Design the piece that joins a hub motor wheel to its steering pin on a mobile robot. Heights are from the floor, distances from the upright steering axis, which passes through the tyre's middle. The tyre is 250 mm in diameter and 110 wide. The motor's mounting face is 60 mm to one side, its axle 125 mm up, with a 39.4 mm pilot and four M8 threads on a 64 mm circle. The pin's 60 mm flange sits at 264 mm, with four M6 threads on a 44 mm circle and a 13 mm bore. Five leads of 3.4 mm come down this bore and must reach the middle of the motor's face, shielded from the tyre. Screw heads above hang down to 266 mm. At worst the tyre brings 2.1 kN upward and 0.4 kN sideways at the floor. Build 80 a year.

Load has to travel from the tyre's middle, round its inner side, and back to the pin above it. An L of 9.53 mm S355 plate does that with one bend. It is laser-cut; the screw holes are drilled after bending, so the bend cannot shift them.

Only 16 mm lie between tyre and screw heads. The upper leaf takes 9.53 of them, 4.5 mm above the tyre and 2 mm below the heads. The upright leaf clears the tyre's side by 5 mm. Countersunk screws from below keep the tyre free.

The plate is 96 mm wide. Just below the bend it sees 2,100 x 0.065 + 400 x 0.235 = 230 N m, or 158 MPa on 1,453 mm³. Across the upper motor screws, where 78 mm of width remains, 195 N m makes 165 MPa, and the bend beside the lead groove sees about as much. That is near half of yield.

A groove 11 mm wide and 7 deep, milled in the top, holds the leads in two layers. The 2.5 mm of steel under it shields them from the tyre. Both leaves have rounded ends, which suit a leg that swings.

The model, in FreeCAD:

```python
"""Wheel leg."""

import math

import FreeCAD as App
import Part
from FreeCAD import Vector

TYRE_D = 250
AXLE_Z = TYRE_D / 2
DECK_Z = 280
LEG_T, LEG_R, LEG_W, LEG_IN, LEG_TOP = 9.53, 19, 96, 60, 264
HUB_PCD = 64
HUB_PILOT = 40
LEG_GROOVE = (11, 7)
PIN_BORE = 13
PIN_PCD = 44
CLEAR = {2: 2.4, 2.5: 2.9, 3: 3.4, 4: 4.5, 5: 5.5, 6: 6.6, 8: 9, 10: 11}
X, Y, Z = Vector(1, 0, 0), Vector(0, 1, 0), Vector(0, 0, 1)


def outline(points, plane=App.Placement()):
    """A closed outline. A third number rounds that corner."""
    corners = [Vector(p[0], p[1], 0) for p in points]
    bends = []
    for i, p in enumerate(corners):
        r = points[i][2] if len(points[i]) > 2 else 0
        before = (corners[i - 1] - p).normalize()
        after = (corners[(i + 1) % len(corners)] - p).normalize()
        middle = p + (before + after) * (r * (1 - math.sqrt(0.5)))
        bends.append((r, p + before * r, middle, p + after * r))
    edges = []
    for i, (r, start, middle, end) in enumerate(bends):
        edges.append(Part.LineSegment(bends[i - 1][3], start).toShape())
        if r:
            edges.append(Part.Arc(start, middle, end).toShape())
    return Part.Face(Part.Wire(edges)).transformed(plane.toMatrix())


def mirrored(half):
    """The points of an outline that is symmetric about its second axis."""
    return [*half, *((-x, *rest) for x, *rest in reversed(half) if x)]


def circle_of(d, n, start=0):
    angles = [math.radians(start + k * 360 / n) for k in range(n)]
    return [(d / 2 * math.cos(a), d / 2 * math.sin(a)) for a in angles]


def drilled(places, direction, d, depth):
    return [Part.makeCylinder(d / 2, depth, p, direction) for p in places]


def countersunk(places, direction, m, depth):
    r = 1.12 * m + 0.05
    heads = [Part.makeCone(r, CLEAR[m] / 2, r - CLEAR[m] / 2, p, direction) for p in places]
    return heads + drilled(places, direction, CLEAR[m], depth)


def rounded(x, z, r):
    return [(x[0], z[0], r), (x[1], z[0], r), (x[1], z[1], r), (x[0], z[1], r)]


def span(width):
    return -width / 2, width / 2


LEG_FACE = LEG_IN + LEG_T
HUB_SCREWS = [Vector(x, LEG_FACE, AXLE_Z + z) for x, z in circle_of(HUB_PCD, 4, 45)]
PIN_SCREWS = [Vector(x, y, LEG_TOP - LEG_T) for x, y in circle_of(PIN_PCD, 4, 45)]


def leg_groove():
    """The motor's lead lies in the top of the leg, whose steel shields it from the tyre."""
    return outline(
        rounded(span(LEG_GROOVE[0]), (-PIN_BORE / 2, LEG_FACE + LEG_GROOVE[0]), LEG_GROOVE[0] / 2 - 0.3),
        App.Placement(Vector(0, 0, LEG_TOP), App.Rotation()),
    )


def bent_leg():
    half = LEG_W / 2
    # The bent sheet is oversize; the front and top outlines trim it
    section = outline(
        [
            (LEG_FACE, 0),
            (LEG_FACE, LEG_TOP, LEG_R + LEG_T),
            (-LEG_W, LEG_TOP),
            (-LEG_W, LEG_TOP - LEG_T),
            (LEG_IN, LEG_TOP - LEG_T, LEG_R),
            (LEG_IN, 0),
        ],
        App.Placement(Vector(-LEG_W, 0, 0), App.Rotation(Vector(1, 1, 1), 120)),
    )
    front = outline(
        mirrored([(half, AXLE_Z - half, half - 0.5), (half, DECK_Z)]),
        App.Placement(Vector(0, -LEG_W, 0), App.Rotation(X, 90)),
    )
    top = outline(mirrored([(half + 0.1, -half, half - 0.5), (half + 0.1, LEG_W)]))
    leg = section.extrude(X * (2 * LEG_W))
    leg = leg.common(front.extrude(Y * (2 * LEG_W)))
    leg = leg.common(top.extrude(Z * DECK_Z))
    holes = drilled([Vector(0, LEG_IN, AXLE_Z)], Y, HUB_PILOT, LEG_T)
    holes += drilled(HUB_SCREWS, Y * -1, CLEAR[8], LEG_T)
    holes += countersunk(PIN_SCREWS, Z, 6, LEG_T)
    for hole in holes:
        leg = leg.cut(hole)
    return leg


leg = bent_leg().cut(leg_groove().extrude(Z * -LEG_GROOVE[1]))

result = leg.removeSplitter()
Part.show(result)
```
